- Gives a profile rail a straight, flat bed on top of a robot's welded steel beam, whose wall is 5 mm thick and not flat enough by itself.
- Rail: 23 mm wide, 2820 mm long, with 47 M6 screws at 60 mm pitch, centred on its length. The screws reach 12 mm below the rail's underside.
- One of a robot's two rails is pushed sideways against six pins, 4 mm in diameter and 10 mm long, at 480 mm pitch about the middle. They touch its flank, so their axes lie 13.5 mm from its centreline.
- The ball blocks pass 5.5 mm above the rail's underside.
- Each block pulls or pushes with up to 3 kN.
- 120 a year, in an oily, dry hall.

Flatness over 2820 mm is the task, and a welded tube doesn't offer it. A strip of S235 flat bar, sawn to the rail's length and welded on, gives metal to grind once the beam has been straightened. Threads and pin holes follow after that, so welding can't shift them.

The finished strip is 6 mm thick. With the 5 mm wall below it, an M6 screw finds 11 mm of thread. A 4 mm pin pressed through the strip stands 4 mm proud, which leaves 1.5 mm under the passing blocks.

The width of 35 mm comes from the pins. At 13.5 mm from the centreline, each hole keeps 2 mm of metal outside it. The pin holes are reamed to 3.98 mm for a press fit.

Both strips are alike, pin holes included, so there is only one piece to stock.

The part in CadQuery (millimetres):

```python
"""Traverse rail seat."""

import cadquery as cq


def row(middle, count, pitch):
    return [middle + (k - (count - 1) / 2) * pitch for k in range(count)]


def grid(us, vs):
    return [(u, v) for u in us for v in vs]


PIN_D = 4
DOWEL_FIT = 0.02  # a dowel is pressed into a hole this much smaller, and slides into one this much larger
PIN_SEAT = round(PIN_D - DOWEL_FIT, 2)
RAIL_PITCH = 60
GUIDES = {
    25: dict(width=23, height=22, waist=16.6, screw=6, hole=7, head=11, sink=9, top=40, gap=5.5, block=(104.6, 48), steel=78.6, holes=(50, 35), deep=8),
    20: dict(width=20, height=17.5, waist=14.6, screw=5, hole=6, head=9.5, sink=8.5, top=30, gap=4.6, block=(77.5, 44), steel=50.5, holes=(36, 32), deep=6),
}
SEAT_T = 6
TRAVERSE_RAIL_L = 2820
TRAVERSE_SEAT_W = 35
TRAVERSE_RAIL_HOLES = row(0, 47, RAIL_PITCH)
TRAVERSE_PINS = grid(row(0, 6, 480), [(GUIDES[25]["width"] + PIN_D) / 2])  # the front rail is pushed against these; the carriage aligns the rear one

holes = cq.Workplane("XY").pushPoints(grid(TRAVERSE_RAIL_HOLES, [0])).circle(6 / 2).extrude(SEAT_T)
pins = cq.Workplane("XY").pushPoints(TRAVERSE_PINS).circle(PIN_SEAT / 2).extrude(SEAT_T)

strip = (
    cq.Workplane("XY")
    .box(TRAVERSE_RAIL_L, TRAVERSE_SEAT_W, SEAT_T, centered=(True, True, False))
    .cut(holes)
    .cut(pins)
)

result = strip
```
